Twelve stator coils, at 30° steps, have to be joined into three phases and a star point by eleven jumpers of 1.0 mm wire, and their leads taken past a brake. The carrier for this rests on an insulating rim, 80.7 inside and 82.5 outside, with a notch 3.2 wide and 1.4 deep at 0°. Above that rim the brake, 68 across, fills the space from 5 to 34 mm; the housing's wall is 41.8 from the axis at the rim and narrows evenly to 40.6 at 32.5 mm up. At 180° a window in a bulkhead, from 32.5 to 39.5 mm up, spans 33.8 to 39.8 from the axis and is 17.6 long. Three 2.0 mm and two 1.2 mm leads go through it. Phases carry up to 453 V. 2,000 a year.

Bare crossings of phases are the risk here, so each phase and the star point get a channel of their own, at radii 29, 31.5, 34 and 36.5. Ribs 1 wide and 2 high part them. Slots 1.3 wide let each wire up through the 1 mm floor where it leaves its coil. All this is one moulding in glass-filled PA6, V0.

A skirt 1.2 deep centres the ring in the rim, and a 3 mm key clocks it.

The duct is 42 tall and ends just past the bulkhead. It starts 37 wide to gather the leads and narrows to 12.7, where they lie in one row. Between brake and wall there are 6.6 mm, and the window is 6 wide, so the duct is 5.4 deep at its foot, with walls of 0.9. Draft is therefore 0.55°: that leaves 2.8 inside at the tip, while 1° would leave 2.1 for a 2.0 lead. Inside corners are rounded to 0.5.

CAD program (CadQuery, mm):

```python
"""Connection ring."""

import math
import cadquery as cq

DRAFT = 1
STATOR_D = 90
SLOTS = 12
SHEET_T, SHEETS, STACK_AT = 0.5, 160, 29.5
STACK_L = SHEET_T * SHEETS
STACK_END = STACK_AT + STACK_L
INSULATOR_T = 3
INSULATOR_H = 8.5
GUARD_R = 40.2
GUARD_T = 1.2
GUARD_LEAN = 0.15
COIL_FROM, COIL_TO, COIL_BUILD = 28.4, 37.6, (2.7, 5)  # 30 turns of 1.0 mm wire
CARRIER_AT = STACK_END + INSULATOR_H
CARRIER_T, CARRIER_RIB_H, CARRIER_SKIRT, CARRIER_KEY_W, CARRIER_PLAY = 1, 2, 1.2, 3, 0.1
CHANNEL_R, CHANNEL_PITCH, WIRE_SLOT_W = 29, 2.5, 1.3
CHANNELS = [CHANNEL_R + k * CHANNEL_PITCH for k in range(4)]
DUCT_R, DUCT_WALL, DUCT_DRAFT = (34.3, 39.7), 0.9, 0.55
DUCT_FILLET = 0.5  # in its corners and round its foot; the corners' outside is one wall more
DUCT_ROWS = [(0, 37.2), (3, 37), (32, 12.7), (42, 12.4)]  # height and width
TAP_ANGLE = 6
TAP_RISE = 60
WIRE_D = 1
JUMPER_AT = CARRIER_AT + CARRIER_T + WIRE_D / 2
LEAD_COILS = (5, 6, 7)  # each phase starts here and runs over every third tooth to the star point
JUMPERS = [(r, first + 3 * k, first + 3 * k + 3) for r, first in zip(CHANNELS, LEAD_COILS) for k in range(3)] + [(CHANNELS[3], first + 9, first + 10) for first in LEAD_COILS[:2]]


def polar(radius, angle):
    return radius * math.cos(math.radians(angle)), radius * math.sin(math.radians(angle))


def lean(height, angle=DRAFT):
    return height * math.tan(math.radians(angle))


def revolved(corners):
    """A round piece, from the corners (radius, z) of its half section."""
    return cq.Workplane("XZ").polyline(corners).close().revolve(360, (0, 0, 0), (0, 1, 0))


def coil_end(radius):
    """The station of the coils' rear ends at that radius."""
    return STACK_END + INSULATOR_T + COIL_BUILD[0] + (COIL_BUILD[1] - COIL_BUILD[0]) * (radius - COIL_FROM) / (COIL_TO - COIL_FROM)


def jumper_angles(radius, first, last):
    """Where a jumper leaves one coil, reaches its channel, leaves that, and meets the next coil."""
    start, end = first * 360 / SLOTS + TAP_ANGLE, last * 360 / SLOTS - TAP_ANGLE
    ramp = math.degrees((JUMPER_AT - coil_end(radius)) / math.tan(math.radians(TAP_RISE / 2)) / radius)
    return start, start + ramp, end - ramp, end


def arc_slot(workplane, radius, start, end, width):
    """Draws a round-ended slot along an arc about the origin."""
    inner, outer, middle = radius - width / 2, radius + width / 2, (start + end) / 2
    (x0, y0), (x1, y1) = polar(radius, start), polar(radius, end)
    (dx0, dy0), (dx1, dy1) = polar(width / 2, start - 90), polar(width / 2, end + 90)
    return (
        workplane.moveTo(*polar(inner, start))
        .threePointArc(polar(inner, middle), polar(inner, end))
        .threePointArc((x1 + dx1, y1 + dy1), polar(outer, end))
        .threePointArc(polar(outer, middle), polar(outer, start))
        .threePointArc((x0 + dx0, y0 + dy0), polar(inner, start))
        .close()
    )


def duct(wall=0.0):
    """The lead duct, a curved funnel on the -X side; with a wall, the room in it."""
    length = DUCT_ROWS[-1][0]
    inner, outer, taper, side = DUCT_R[0] + wall, DUCT_R[1] - wall, lean(length, DUCT_DRAFT), 1.2 * wall
    flank = [(width / 2 - side, z) for z, width in DUCT_ROWS]
    front = cq.Workplane("YZ").polyline(flank + [(-y, z) for y, z in reversed(flank)]).close().extrude(-STATOR_D)
    return (
        revolved([(inner, 0), (outer, 0), (outer - taper, length), (inner + taper, length)])
        .intersect(front)
        .edges()
        .filter(lambda edge: abs(edge.endPoint().z - edge.startPoint().z) > CARRIER_T)
        .fillet(DUCT_FILLET + DUCT_WALL - wall)
    )


ribs, top = [CHANNEL_R + (k - 0.5) * CHANNEL_PITCH for k in range(len(CHANNELS) + 1)], CARRIER_T + CARRIER_RIB_H
rim, skirt, half, taper = GUARD_R + GUARD_T - GUARD_LEAN, GUARD_R + GUARD_LEAN - CARRIER_PLAY, CARRIER_T / 2, lean(CARRIER_RIB_H)

# floor, the skirt that centres it in the guard, and the key
ring = revolved([(ribs[0] - half, 0), (skirt - CARRIER_T, 0), (skirt - CARRIER_T + taper, -CARRIER_SKIRT), (skirt - taper, -CARRIER_SKIRT), (skirt, 0),
                 (rim, 0), (rim, CARRIER_T), (ribs[0] - half, CARRIER_T)])
key = cq.Workplane("XY").box(CARRIER_T + half, CARRIER_KEY_W, CARRIER_SKIRT, centered=(True, True, False)).translate((skirt, 0, -CARRIER_SKIRT))
ring = ring.union(key).union(duct())

# round the duct's foot
foot = cq.selectors.BoxSelector((-rim, -rim, CARRIER_T - half), (-1, rim, CARRIER_T + half))
ring = ring.edges(foot).fillet(DUCT_FILLET)

for r in ribs:
    ring = ring.union(revolved([(r - half, CARRIER_T), (r + half, CARRIER_T), (r + half - taper, top), (r - half + taper, top)]))

# a slot for each wire that comes up from a coil
slots = cq.Workplane("XY")
for r, first, last in JUMPERS:
    start, up, down, end = jumper_angles(r, first, last)
    slots = arc_slot(slots, r, start, up, WIRE_SLOT_W)
    slots = arc_slot(slots, r, down, end, WIRE_SLOT_W)
ring = ring.cut(slots.extrude(CARRIER_T)).cut(duct(DUCT_WALL))

result = ring
```
